Two buoyancy blocks, one on each side, hold up a measuring probe that stands out ahead of an ROV. Without them the vehicle would hang nose-down.

- The probe's body is a plastic cylinder, 54 mm in diameter and 124 mm long, lying level.
- On each side it has two M4 threads, 34 and 108 mm from its rear face and at least 9 mm deep.
- Each block must lift at least 150 g in sea water, and keep that lift at 350 m (35 bar).
- It may reach 60 mm sideways from the probe's axis, and 40 mm above and below, to stay out of the lamps' light.
- It must not rock on the cylinder, and screw heads must not catch on ropes.
- 600 a year.

Ordinary foam would crush at 35 bar, so the block is syntactic foam of 0.30 g/cm³, cured in a mould.

It is 124 mm long, 66 mm high and 31 mm thick, and reaches 54.5 mm from the probe's axis. Less its hollow and holes it has about 240 cm³, which lifts 240 × (1.025 - 0.30) = 174 g.

The inner face has a hollow of the probe's own radius, 3.5 mm deep and about 27 mm wide, so the block seats on the cylinder and can't rock. The mould parts at that face. The sides lean in by 1° toward the outside so that the block comes out, and the outer edges are rounded.

Each screw sits in a 10 mm pocket, with its head and washer below the surface. Under the washer 15.5 mm of foam remains, so an M4 × 25 screw enters the probe by nearly 9 mm. One shape serves both sides, turned half round.

The model, in FreeCAD:

```python
"""Probe float. A block with a hollow for the probe's body; x points outward, z forward along the probe from its middle; the screws are counted from its front end."""

import math
import FreeCAD as App
import Part
from FreeCAD import Vector

X = Vector(1, 0, 0)
Z = Vector(0, 0, 1)
CLEAR = {2: 2.4, 2.5: 2.9, 3: 3.4, 4: 4.5, 5: 5.5, 6: 6.6, 8: 9}


def tan(degrees):
    return math.tan(math.radians(degrees))


DRAFT = 2
PROBE_D = 54
PROBE_L = 124
PROBE_FLOAT, PROBE_FLOAT_X, PROBE_FLOAT_SCREWS, PROBE_FLOAT_SEAT = (31, 66), 23.5, (16, 90), 42.5


def rounded(x, width, height, radius):
    """A rounded rectangle across the x axis, its width along y and its height along z."""
    corners = []
    for k, (y, z) in enumerate(((1, 1), (-1, 1), (-1, -1), (1, -1))):
        centre = Vector(x, y * (width / 2 - radius), z * (height / 2 - radius))
        angles = [math.radians(90 * k + a) for a in (0, 45, 90)]
        corners.append([centre + Vector(0, radius * math.cos(a), radius * math.sin(a)) for a in angles])
    edges = []
    for a, b in zip(corners, corners[1:] + corners[:1]):
        edges.append(Part.Arc(*a).toShape())
        edges.append(Part.LineSegment(a[2], b[0]).toShape())
    return Part.Wire(edges)


def taper(x, width, height, radius, length, draft=DRAFT):
    """A rounded block that grows by its draft along x."""
    grow = length * tan(draft)
    ends = [rounded(x, width, height, radius), rounded(x + length, width + 2 * grow, height + 2 * grow, radius + grow)]
    return Part.makeLoft(ends, True, True)


def pin(at, along, d, length, draft=DRAFT):
    """A round pin that grows by its draft."""
    return Part.makeCone(d / 2, d / 2 + length * tan(draft), length, at, along)


wide, high = PROBE_FLOAT
block = taper(PROBE_FLOAT_X, high, PROBE_L, 2, wide, -1)
block = block.makeFillet(1.4, [e for e in block.Edges if e.CenterOfMass.x > PROBE_FLOAT_X + wide - 0.01])
block = block.cut(Part.makeCylinder(PROBE_D / 2, 2 * PROBE_L, Vector(0, 0, -PROBE_L), Z))
for z in PROBE_FLOAT_SCREWS:
    block = block.cut(pin(Vector(PROBE_FLOAT_SEAT, 0, PROBE_L / 2 - z), X, 10, 14))
    block = block.cut(pin(Vector(PROBE_FLOAT_SEAT + 1, 0, PROBE_L / 2 - z), -X, CLEAR[4], 24, 1))

result = block
Part.show(result)
```
